A gear moves a tape drive's loading slide through this rack, which rides on the slide. The datum is the front mounting stud's axis at its end face: x outwards, y back, z up.

- Two M2.5 studs, 16 mm apart along y.
- Pinion: 17 teeth, module 1, 20°, acetal; axis along x at z -14.4; teeth from x 0.4 to 7.4.
- At the start the pinion's axis is at y 15. The slide then travels 29.5 mm back, which brings the axis to y -14.5 on the rack.
- The mesh must be adjustable at assembly.
- A fixed worm, 11.2 mm across, lies along y with its axis at x 11.8, z 1.6. The rack and its fixings pass beside it. The worm spans y 10 to 25 and its motor y 28 to 58.
- The motor can stall with 50 N on the teeth.
- 30,000 a year.

The rack needs accurate teeth and a stiff back, so it is moulded in PA6-GF30.

The travel covers 9.4 tooth pitches, and the mesh needs some more at each end: 12 teeth. They are 5.6 mm wide and lie within the pinion's face. At a 50 N stall on one tooth's tip, the root sees 6 x 50 x 2.25/(5.6 x 2.4²) = 21 MPa.

Full width all the way up would bring the rack's face to x 6.2, level with the worm's flank. Above the teeth the body therefore steps back to a 3.4 mm plate. The screw heads sit in shallow recesses and clear the worm by 1.4 mm.

Two round bosses, 0.6 mm high, seat on the studs. Their holes are 2.9 mm for M2.5 screws, and that play sets the mesh before they are tightened. Once the worm and its motor are in, they cover the rear screw over the whole travel. The rack is therefore set to a gauge pinion, with its axis at z -14.4, and tightened before they go in.

The model, in OpenSCAD:

```openscad
// Rack. Teeth down; x = 0 lies on the slide's studs, and the holes' play sets the mesh.
// The brief's datum, on the front stud's axis, is at y 29, z 72 here.

$fn = 96;

RACK_MODULE = 1;
PRESSURE = 20;
BACKLASH = 0.15;
PINION = 17;
GEAR_Y = 44;
GEAR_Z = 57.6;
RACK_SCREWS = [29, 45];
RACK_SCREW_Z = 72;
RACK_T = 3.4;
RACK_STEP = 0.6;
RACK_FACE = 5.6;  // the teeth are wider than the plate, up to this height
RACK_BACK = 69;
eps = 0.01;

m = RACK_MODULE;
slope = tan(PRESSURE);
pitch = GEAR_Z + m * PINION / 2;
half = (PI * m + BACKLASH) / 4;
gaps = [for (k = [-10:2]) GEAR_Y + k * PI * m];
tips = [half + m * slope, pitch - m];
roots = [half - 1.25 * m * slope, pitch + 1.25 * m];
flanks = [
    for (y = gaps)
        each [
            [y - tips[0], tips[1]],
            [y - roots[0], roots[1]],
            [y + roots[0], roots[1]],
            [y + tips[0], tips[1]]
        ]
];
teeth = [for (i = [1:len(flanks) - 2]) flanks[i]];  // the rack ends in half gaps

// Points of a quarter circle around c, from the angle start.
function arc(c, r, start) =
    [for (i = [0:$fn / 4]) c + r * [cos(start + i * 360 / $fn), sin(start + i * 360 / $fn)]];

// The toothed outline up to a height, extruded from the step along x; r rounds its top corners.
module plate(thickness, top, r = 0) {
    front = teeth[0][0];
    back = teeth[len(teeth) - 1][0];
    corners = r > 0
        ? concat(arc([back - r, top - r], r, 0), arc([front + r, top - r], r, 90))
        : [[back, top], [front, top]];
    translate([RACK_STEP, 0, 0])
        rotate([90, 0, 90])
            linear_extrude(height = thickness)
                polygon(concat(teeth, corners));
}

// Round bosses or holes at the screws, towards -x, d across at their start,
// which runs on by eps along the same slope.
module pins(start, end, d, taper = 0) {
    for (y = RACK_SCREWS)
        translate([start + eps, y, RACK_SCREW_Z])
            rotate([0, -90, 0])
                cylinder(
                    h = start - end + eps,
                    r1 = d / 2 + eps * tan(taper),
                    r2 = d / 2 - (start - end) * tan(taper)
                );
}

difference() {
    union() {
        plate(RACK_T, 76.5, r = 1.5);
        plate(RACK_FACE, RACK_BACK);
        pins(RACK_STEP, 0, 6, 2);
    }
    pins(RACK_T, -eps, 2.9);
    pins(RACK_T + RACK_STEP, RACK_T, 5.4, 3);
}
```
